- Keeps a pool robot's turning pump head in its cover. Fitted from below by hand, without tools, and must not work loose.
- Datum: the head's axis and the neck's lower rim, heights upward.
- The neck has four lugs at 45°, 135°, 225° and 315°: 15 mm wide, from 0 to 5 mm high, 39.8 mm across their roots and 43.7 mm outside. Stops end a 45° twist. From 8.3 mm height upward the neck widens again, to 44 mm.
- The rim has two notches 0.7 mm deep, on the y axis.
- The cover's hub ends at 8.5 mm height. Its underside is a ring from 48.2 to 53.4 mm across, on which this part slides.
- The pump draws 71 L/min up the neck's 35.8 mm bore, through a 28 mm eye.
- A filter roof lies 10.5 mm below the rim.
- Lifting the robot pulls with 165 N on the two lugs of one side.

Four lugs and a 45° twist make this half of a bayonet. Four claws, each 12 mm wide, pass between the lugs and turn over them. Each bears on its lug over 1.3 mm and is 3.1 mm thick. Half of 165 N on 12 x 1.3 mm is 5.3 N/mm², which acetal carries, and acetal also slides well under the wet hub.

The top face stands at 8.1 mm, which gives the swivel 0.4 mm of play. Its flange is 53.9 mm across and covers the hub's whole ring.

Two spring tongues carry pips that click 0.6 mm into the rim's notches. Each is 2.2 mm thick and bends over 12 mm, a strain of about 1.4 %. They grow from a small centre ring held by two 2 mm spokes. This grille leaves about 765 mm² open, more than the eye's 616 mm².

Two wings give the fingers a hold. The mould's core reaches between the spokes to form the claws' undersides, so no slide is needed.

CAD program (build123d, mm):

```python
"""Bottom plate. A ring whose four claws twist over the neck's lugs. Its grille is two spokes and two spring tongues, whose pips click into the neck's rim.

Z runs up the head's axis; the neck's lower rim, from which the brief counts heights, lies at Z = 112.5 (NECK_Z).
"""

import math
from build123d import *

WALL = 2.5
DRAFT = 1.0  # degrees
FINE_DRAFT = 0.6  # ribs, bosses and bores
COLLAR_Z = 121
NECK_D = 44
NECK_BORE = 35.8
NECK_Z = 112.5
LIFT_PLAY = 0.4
LUGS = (45, 135, 225, 315)
LUG_Z = 117.5
LUG_ROOT_D = 39.8
CLAW_W = 12
TONGUE_W = 5
TONGUE_T = 2.2
PIP = 0.6


def tan(degrees):
    return math.tan(math.radians(degrees))


def level(z):
    return Plane.XY.offset(z)


def side(y):
    """The plane at y whose sketch coordinates are x and z."""
    return Plane.XZ.offset(-y)


def outline(plane, *runs):
    """A closed wire through points (corners) and lists of points (splines), joined by straight lines."""
    runs = [[plane.from_local_coords(p) for p in (run if isinstance(run, list) else [run])] for run in runs]
    edges = []
    for run, following in zip(runs, runs[1:] + runs[:1]):
        if len(run) > 1:
            edges.append(Edge.make_spline(run))
        if (run[-1] - following[0]).length > 1e-6:
            edges.append(Edge.make_line(run[-1], following[0]))
    return Wire(edges)


def ruled(*wires):
    return Solid.make_loft(wires, ruled=True)


def along_y(y0, y1, *runs):
    return Solid.extrude(Face(outline(side(y0), *runs)), (0, y1 - y0, 0))


def block(x0, x1, y0, y1, z0, z1, draft=DRAFT, r=0.0):
    """A box with these sizes at z0, which narrows toward z1; r rounds its upright edges."""
    wires = []
    for z, less in ((z0, 0), (z1, abs(z1 - z0) * tan(draft))):
        with BuildSketch(level(z)) as section:
            with Locations(((x0 + x1) / 2, (y0 + y1) / 2)):
                size = abs(x1 - x0) - 2 * less, abs(y1 - y0) - 2 * less
                RectangleRounded(*size, max(r - less, 0.3)) if r else Rectangle(*size)
        wires.append(section.sketch.wire())
    return ruled(*wires)


def post(x, y, d, z0, z1, draft=FINE_DRAFT):
    """A boss or a cored hole, d across at z0, which narrows toward z1."""
    plane, high = Plane((x, y, z0), z_dir=(0, 0, z1 - z0)), abs(z1 - z0)
    return Solid.make_cone(d / 2, d / 2 - high * tan(draft), high, plane) if draft else Solid.make_cylinder(d / 2, high, plane)


def tube(inner, outer, z0, z1, x=0, y=0):
    """A ring wall with these diameters at its root, z0."""
    return post(x, y, outer, z0, z1, DRAFT) - post(x, y, inner, z0, z1, -DRAFT)


def turned(*points):
    """A section (r, z) revolved about Z."""
    return Solid.revolve(Face(outline(Plane.XZ, *points)), 360, Axis.Z)


def about_z(shape, *angles):
    return [shape.rotate(Axis.Z, angle) for angle in angles]


def both_ends(shape):
    return about_z(shape, 0, 180)


def detent(grow):
    """The pip on a tongue of the bottom plate, on the +y side; grown, it is the notch in the neck's rim."""
    low, top = NECK_Z - 0.3, NECK_Z + PIP + grow
    half = 0.2 + grow / 2 + top - low
    return along_y(NECK_BORE / 2 - 0.3 - 10 * grow, LUG_ROOT_D / 2 - 0.3 + 10 * grow, (-half, low), (half, low), (0.2 + grow / 2, top), (-0.2 - grow / 2, top))


GRILLE_Z, CLAW_R, SPOKE_W = (NECK_Z - 4.5, NECK_Z - 0.3), LUG_ROOT_D / 2 + 0.25, 2

(low, high), bore, top = GRILLE_Z, NECK_D / 2 + 0.15, COLLAR_Z - LIFT_PLAY
outside, hub_r = bore + 2.4, 6.5
claw = turned((CLAW_R + 0.4, LUG_Z), (bore + 1, LUG_Z), (bore + 1, top), (CLAW_R + 0.3, top), (CLAW_R, top - 0.3), (CLAW_R, LUG_Z + 0.4)) & block(10, 30, -CLAW_W / 2, CLAW_W / 2, LUG_Z, top, FINE_DRAFT)
with BuildPart() as plate:
    add(turned((bore + 0.14, low), (outside - 0.12, low), (outside, top - 3.4), (outside + 2.4, top - 2.2), (outside + 2.4, top), (bore, top)))
    add(both_ends(block(bore - 1, bore + 0.15, -SPOKE_W / 2 - 0.5, SPOKE_W / 2 + 0.5, high, top + 1, -FINE_DRAFT)), mode=Mode.SUBTRACT)
    add(about_z(claw, *LUGS))
    add(tube(2 * (hub_r - WALL), 2 * hub_r, high, low))
    add(both_ends(block(hub_r - 1, bore + 1, -SPOKE_W / 2, SPOKE_W / 2, high, low)))
    add(both_ends(block(-TONGUE_W / 2, TONGUE_W / 2, hub_r - 1.5, LUG_ROOT_D / 2 - 0.2, high, high - TONGUE_T)) + both_ends(detent(0)))
    add(both_ends(block(bore + 1, outside + 8, -1.1, 1.1, top - 1, low)))  # finger wings

result = plate.part
```
